An air cylinder is held in a machine plate by its threaded nose, and this part clamps it there.

- Nose: M20 x 1.5, ending 13 mm from the shoulder that bears on the back of the plate. The thread covers the outer 10.5 mm.
- Plate: 4 mm thick, with a hole of 20.2 mm.
- The fitter works from the front with an ordinary open spanner, and should be able to put the part on either way round.
- The cylinder pulls on it with 314 N of steady thrust, and with up to 1.2 kN when the piston strikes its rear stop.
- Everything on the cylinder must pass through a 35 mm round opening.
- A rod seal is changed through the nose's front face, which must stay uncovered.
- Indoors, damp, wiped down. 20,000 a year, at low cost.

Beyond the plate there are 13 - 4 = 9 mm of nose. A hexagon nut 6.5 mm thick uses most of that and leaves the nose standing 2.5 mm clear, so the seal can be reached.

At 26 mm across flats there are 3 mm of steel outside the thread, and the corners measure 29.7 mm, inside the 35 mm opening. The face bears on the plate from 21 to 25.4 mm, about 160 mm². Even 1.2 kN presses it with only 8 MPa.

Both faces have the same countersink and the same 28 degree corner chamfer, so it starts easily on the thread either way round. For 20,000 a year it is cold formed from C10C wire and then tapped, which wastes far less steel than turning hexagon bar. Nickel plating protects it from the damp.

The model, in CadQuery:

```python
"""Mounting nut."""

from math import cos, radians, tan
import cadquery as cq

EDGE = 0.3  # broken edges and small lead-ins
NOSE_D = 20  # M20 x 1.5 (ISO 261); the nose's plain root locates in the plate
NUT_CHAMFER_ANGLE = 30  # sets the drop at the corners; begun EDGE inside the flats, the chamfer comes out at 28
NUT_SINK = 1.05  # countersink, in thread diameters
MOUNT_NUT_AF = 26
MOUNT_NUT_T = 6.5


def nut_corner(across_flats):
    """The radius of a nut's corners, and how far its chamfer drops there."""
    corner = across_flats / 2 / cos(radians(30))
    return corner, (corner - across_flats / 2) * tan(radians(NUT_CHAMFER_ANGLE))


across_flats = MOUNT_NUT_AF
thickness = MOUNT_NUT_T
thread_d = NOSE_D

face = across_flats / 2
corner, drop = nut_corner(across_flats)
hexagon = cq.Workplane("XY").polygon(6, 2 * corner).extrude(thickness)
nut = (
    cq.Workplane("XZ")
    .polyline([
        (0, 0),
        (face - EDGE, 0),
        (corner - EDGE / 2, drop),
        (corner - EDGE / 2, thickness - drop),
        (face - EDGE, thickness),
        (0, thickness),
    ])
    .close()
    .revolve(360, (0, 0, 0), (0, 1, 0))
    .intersect(hexagon)
    .faces(">Z")
    .workplane(origin=(0, 0, thickness))
    .hole(thread_d)
)
# countersinks at both ends of the bore
nut = (
    nut.faces("|Z")
    .edges(cq.selectors.RadiusNthSelector(0))
    .chamfer((NUT_SINK - 1) * thread_d / 2)
)

result = nut
```
